- Covers a steel post in the open gap between a glue valve's body and its air cylinder, so that drips wipe off and do not collect at the post's ends.
- The post is 6.4 mm in diameter and crosses a 17 mm gap between two flat faces.
- Where it enters each face, the hole has a chamfer 7.1 mm across, which should be covered.
- The body's bevelled corner lies 4.6 mm from the post's axis; nothing may stick out past it.
- The post carries all clamping and side loads.
- Slid on by hand before the cylinder goes on. Wiped with white spirit.
- Quantity: 3,000 a year.

This is a cover, so it needs a smooth outside and no strength. Acetal bar turns cleanly and stands white spirit.

The outside is 9 mm: a radius of 4.5 mm keeps it 0.1 mm inside the body's bevelled corner. The 6.5 mm bore slides over the post with 0.1 mm of play and leaves a wall of 1.25 mm. Both ends of the bore are chamfered by 0.3 mm, so each end face runs from 7.1 to 9 mm and closes round the chamfered hole in its neighbour.

It is 17 mm long and fills the gap. It should be faced to the short side of that, because a long one would be squeezed before the post took the clamp force.

The part in OpenSCAD (millimetres):

```openscad
// Spacer.

$fn = 96;

EDGE = 0.3;  // broken edge and small lead-in
CORNER_BORE_D = 6.5;
SPACER_D = 9;
SPACER_L = 17;

// A ring about z, its bore chamfered at both ends.
module spacer() {
    rotate_extrude()
        polygon([
            [CORNER_BORE_D / 2 + EDGE, 0],
            [SPACER_D / 2, 0],
            [SPACER_D / 2, SPACER_L],
            [CORNER_BORE_D / 2 + EDGE, SPACER_L],
            [CORNER_BORE_D / 2, SPACER_L - EDGE],
            [CORNER_BORE_D / 2, EDGE]
        ]);
}

spacer();
```
